The side panel of a machine guard needs a bottom member that fixes it to an aluminium table. Take as datum the guard's outer face at table level, and mid-length of the member.

At one end stands a front post and at the other a corner upright, 740 mm apart; the member is welded between them. The table has M6 threads at -320, 0 and +320 mm, 12 mm in from the outer face. The screws go in from above, on the inside of the guard.

A panel of expanded steel, 1.8 mm thick, is welded along the member's inner side. The panel's lower edge is 5 mm above the table. The member carries perhaps 50 N of panel and framing, plus the odd shove from a passer-by. The whole guard comes off for major repairs. Dry room; four a year.

One leg flat on the table for the screws and one upright for the mesh make this a plain steel angle. I use S235, 20 x 20 x 3 mm, sawn to 740 mm.

The upright leg stands at the outer face and overlaps the mesh by 15 mm, enough for a row of tack welds. With the mesh in place, its inner surface is 4.8 mm in from the outer face. An M6 cap head on the 12 mm line reaches from 7 to 17 mm, so it clears the mesh and still sits fully on the 20 mm leg.

The three holes are 6.6 mm. They are drilled in a jig after the guard is welded, because welding pulls a light angle out of line and the table's threads won't move to suit. Paint follows the drilling.

The model, in build123d:

```python
"""Guard side sill."""

import math
from functools import cache
from typing import NamedTuple
from build123d import *

TOP_W = 820
ANGLE, ANGLE_T = 20, 3
GUARD_POST_RETURN = 60
GUARD_SIDE_L = TOP_W - ANGLE - GUARD_POST_RETURN
GUARD_SCREW_IN = 12
WAY = {"+X": Vector(1, 0, 0), "-X": Vector(-1, 0, 0), "+Y": Vector(0, 1, 0), "-Y": Vector(0, -1, 0), "+Z": Vector(0, 0, 1), "-Z": Vector(0, 0, -1)}
PITCH = {4: 0.7, 5: 0.8, 6: 1, 8: 1.25, 10: 1.5, 16: 2, 20: 2.5}
CLEARANCE = {4: 4.5, 5: 5.5, 6: 6.6, 8: 9, 10: 11}
COUNTERBORE = {5: 9.5, 6: 13}  # M6 with a washer
MOUTH, DRILL_POINT, REAM_STOCK = 0.4, 140, 0.2


class Holes(NamedTuple):
    """Like holes in one face: drill, tap, ream, flat, counterbore or countersink."""
    kind: str
    size: float
    face: str
    at: list
    depth: float
    blind: bool = False
    sunk: float = 0  # how far a screw's seat lies under the face
    fine: float = 0  # pitch, if not coarse

    @property
    def pitch(self):
        return self.fine or PITCH[self.size]

    @property
    def drill(self):
        if self.kind == "tap":
            return round(self.size - self.pitch + 0.01, 1)
        if self.kind == "ream":
            return round(self.size - REAM_STOCK, 1)
        return CLEARANCE[self.size] if self.kind.startswith("counter") else self.size

    @property
    def drill_depth(self):
        return self.depth + (2.5 * self.pitch if self.kind == "tap" else 0.5)

    @property
    def mouth(self):
        """Across the countersink, or the chamfer at the hole's mouth."""
        return round(2.24 * self.size + 2 * self.sunk if self.kind == "countersink" else self.size + 2 * MOUTH, 2)


def facing(point, way):
    """A place whose z axis points along way."""
    return Plane(Vector(point), z_dir=WAY.get(way, way) if isinstance(way, str) else way).location


def half_section(*points):
    """The half section (r, z) of a round piece."""
    with BuildSketch(Plane.XZ) as section:
        Polygon(*points, align=None)
    return section.sketch


def cutter(holes):
    """The room that one hole takes, under z = 0."""
    r = holes.drill / 2 if holes.kind.startswith("counter") else holes.size / 2
    mouth = {"countersink": [(holes.mouth / 2, 0), (r, r - holes.mouth / 2)],
             "counterbore": [(COUNTERBORE.get(holes.size, 0) / 2, 0), (COUNTERBORE.get(holes.size, 0) / 2, -holes.sunk), (r, -holes.sunk)],
             "flat": [(r, 0)]}.get(holes.kind, [(r + MOUTH, 0), (r, -MOUTH)])
    floor = [(0, -holes.depth)]
    if holes.blind and holes.kind in ("tap", "ream"):
        pilot = holes.drill / 2
        floor = [(pilot, -holes.depth), (pilot, -holes.drill_depth), (0, -holes.drill_depth - pilot / math.tan(math.radians(DRILL_POINT / 2)))]
    with BuildPart(mode=Mode.PRIVATE) as room:
        revolve(half_section((0, 0), *mouth, (r, -holes.depth), *floor), Axis.Z)
    return room.part


def drill(table):
    """Cuts a table of holes into the piece that is being built."""
    for holes in table.values():
        room = cutter(holes)
        with Locations(*[facing(p, holes.face) for p in holes.at]):
            add(room, mode=Mode.SUBTRACT)


GUARD_SIDE_HOLES = {"top": Holes("drill", CLEARANCE[6], "+Z", [(x, GUARD_SCREW_IN, ANGLE_T) for x in (-320, 0, 320)], ANGLE_T)}


def steel_angle(length, table):
    with BuildPart() as angle:
        with BuildSketch(Plane.YZ):
            Rectangle(ANGLE, ANGLE_T, align=Align.MIN)
            Rectangle(ANGLE_T, ANGLE, align=Align.MIN)
        extrude(amount=length / 2, both=True)
        drill(table)
    return angle.part


@cache
def make_guard_side_sill():
    return steel_angle(GUARD_SIDE_L, GUARD_SIDE_HOLES)


result = make_guard_side_sill()
```
